This part joins a transformer's coil to a meter wire: 5 A, 100,000 a year. Heights are in mm from the case's top surface.

An M5 screw presses the wire down on it, at 2 N m and about 2 kN. Its nut, 8 square and 4 high, stands on case ledges at -3, and the force mustn't pass through the case. A clamp plate straddles the part with lips 10.4 mm apart, reaching down to -1.5.

The case is split through the screw's axis. Each half has a recess 12.9 wide, 5.8 deep from the split and down to -1.8. Under it is a slot, 8.1 wide to -3 and 5.5 wide through the wall, to -5.2. The case must take the torque and keep the part from lifting.

Two leads are soldered on, one of two 0.8 mm wires and one of a single wire, well away from the nut. Nothing may reach below -14.

The part carries current, takes solder and is bent, so it is brass strip, 1 mm thick, from a progressive die and nickel plated.

It is a saddle over the nut. Its top stands at +2, so its underside meets the nut at +1 and the clamping force closes between them. It is 10 mm wide, which leaves the plate's lips 0.2 mm a side. Large outer bends give the wire a round shoulder to pass over.

Two legs, 11.5 mm apart outside, fit the recess with 0.05 mm at each end and enter the slots below. They step from 8 mm to 5.4 mm at the ledge, then widen to 10 mm just 0.1 mm under the case wall. These hooks stop the part lifting. The torque puts 2 / 0.0105 = 190 N on each leg, about 56 MPa on the plastic, which needs a test.

Each leg ends in a round tag with a 2.2 mm eye, enough for two wires side by side. The eyes lie 7.5 mm below the nut.

The model, in build123d:

```python
"""Terminal. A saddle over a square nut; z = 0 is the deck."""

from build123d import *

WALL = 2.2
NUT_PLAY = 0.1
PLATFORM_H = 3
M5_CLEAR = 5.3
SQUARE_AF = 8
TERMINAL_W = 10
TERMINAL_L = 11.5
TERMINAL_H = 2
TERMINAL_T, TERMINAL_R = 1, 0.8
SHOULDER, SEAT, HOOK = -1.6, -PLATFORM_H, -PLATFORM_H - WALL - NUT_PLAY  # steps of each leg
HOOK_H, TAG_W, EYE_D, EYE_Z = 2, 5.4, 2.2, -10.5
HANG = (Align.CENTER, Align.MAX)
TEE = [(SQUARE_AF, SHOULDER, SEAT), (TAG_W, SEAT, EYE_Z)]  # what of a terminal's leg and nut lies in the shells' T-slots


def steps(rows, grow=0):
    """Rectangles one under the other, each given by its width, top and bottom."""
    with BuildSketch() as stepped:
        for wide, top, bottom in rows:
            with Locations((0, top + grow)):
                Rectangle(wide + 2 * grow, top - bottom + 2 * grow, align=HANG)
    return stepped.sketch


def channel(wide, high, thick, radius):
    """The section of a strip with both ends bent down; its top is at 0."""
    with BuildSketch() as section:
        RectangleRounded(wide, 2 * high, radius + thick, align=HANG)
        offset(amount=-thick, mode=Mode.SUBTRACT)
        Rectangle(wide, high, align=HANG, mode=Mode.INTERSECT)
    return section.sketch


with BuildPart() as terminal:
    with BuildSketch(Plane.YZ), Locations((0, TERMINAL_H)):
        add(channel(TERMINAL_L, TERMINAL_H - EYE_Z + TAG_W, TERMINAL_T, TERMINAL_R))
    extrude(amount=TERMINAL_W / 2, both=True)
    # Each leg passes the T-slot, hooks under the case's wall and ends in a solder tag
    with BuildSketch(Plane.XZ):
        add(steps([(TERMINAL_W, TERMINAL_H, SHOULDER), *TEE, (TERMINAL_W, HOOK, HOOK - HOOK_H)]))
        with Locations((0, EYE_Z)):
            Circle(TAG_W / 2)
            Circle(EYE_D / 2, mode=Mode.SUBTRACT)
    extrude(amount=TERMINAL_L, both=True, mode=Mode.INTERSECT)
    Hole(M5_CLEAR / 2)

result = terminal.part
```
